- Holds a drone's battery connector down when the pack is unplugged, every flight. Allow 150 N of pull.
- Datum: the connector's axis, upright; z = 0 is the rim of the cup that it stands in; mm.
- The connector's body is 20 × 40 and rises to z 6. Above that shoulder its nose is 18 × 38.
- The cup is 24.6 × 44.6 outside. Its two ears are 10 wide and level with its rim, with M3 screws at (6, −28) and (−6, 28) that reach threads below.
- A cover plate lies above, with its underside at z 8.4. It must stay free of this part.
- The contacts carry 126 A steadily and 502 A for seconds, so a worn one runs hot.
- Some spray and wash water. 3,000 a year.

A worn contact at this current can overheat, so the material must be flame-rated: PA6-GF30 in a V0 grade, which also insulates. The clamp is an inverted cup, moulded in a plain two-plate tool.

Its hollow is 6 mm deep and takes the part of the connector that stands above the holder's rim. A 2 mm roof bears on the shoulder. The top is then at z 8, and 0.4 mm stays free under the cover.

The roof's opening is 18.3 × 38.3 mm at the top, and draft makes it 0.07 mm wider at the shoulder. It leaves 0.15 mm round the nose and 0.82 mm of lip on the shoulder, about 95 mm² in all. So 150 N presses with 1.6 MPa.

The ears follow the holder's, so two M3 screws clamp both. Each ear is 3 mm thick. With 75 N about 6 mm from the skirt it bends with 30 MPa, which glass-filled nylon carries easily.

The model, in OpenSCAD:

```openscad
// Plug clamp. Screwed down with the holder, it grips the battery plug's shoulder,
// and takes the pull when the pack is unplugged. z = 0 is the holder's rim.

$fn = 96;

DRAFT = tan(1);
CLEAR = 3.4;  // clearance hole for M3 screws
PLUG_SIZE = [20, 40];
PLUG_NOSE = [18, 38];
HOLDER_EAR = [6, -28];
HOLDER_WALL = 2;
PLUG_CLAMP_T = 2;
PLUG_CLAMP_DROP = 6;
PLUG_CLAMP_EAR_T = 3;
PLUG_CLAMP_PLAY = 0.3;

HOLDER_EAR_W = 10;
HOLDER_ROOM = [PLUG_SIZE.x + 0.6, PLUG_SIZE.y + 0.6];

eps = 0.01;

// A rounded rectangle from z0 to z1, narrowing upwards by the draft; size and r are those at z = 0.
module tapered(size, r, z0, z1) {
    hull()
        for (x = [-1, 1], y = [-1, 1])
            translate([x * (size.x / 2 - r), y * (size.y / 2 - r), z0])
                cylinder(h = z1 - z0, r1 = r - DRAFT * z0, r2 = r - DRAFT * z1);
}

module ears() {
    hull()
        for (side = [-1, 1])
            translate(side * HOLDER_EAR)
                cylinder(h = PLUG_CLAMP_EAR_T, r1 = HOLDER_EAR_W / 2,
                         r2 = HOLDER_EAR_W / 2 - DRAFT * PLUG_CLAMP_EAR_T);
}

difference() {
    union() {
        tapered([HOLDER_ROOM.x + 2 * HOLDER_WALL, HOLDER_ROOM.y + 2 * HOLDER_WALL],
                3 + HOLDER_WALL, 0, PLUG_CLAMP_DROP + PLUG_CLAMP_T);
        ears();
    }

    // room for the plug's shoulder
    tapered(HOLDER_ROOM, 3, -eps, PLUG_CLAMP_DROP);

    // opening for the plug's nose
    translate([0, 0, PLUG_CLAMP_DROP + PLUG_CLAMP_T])
        tapered([PLUG_NOSE.x + PLUG_CLAMP_PLAY, PLUG_NOSE.y + PLUG_CLAMP_PLAY],
                3, -PLUG_CLAMP_T - eps, eps);

    // screw holes
    for (side = [-1, 1])
        translate([side * HOLDER_EAR.x, side * HOLDER_EAR.y, -eps])
            cylinder(h = PLUG_CLAMP_EAR_T + 2 * eps, d = CLEAR);
}
```
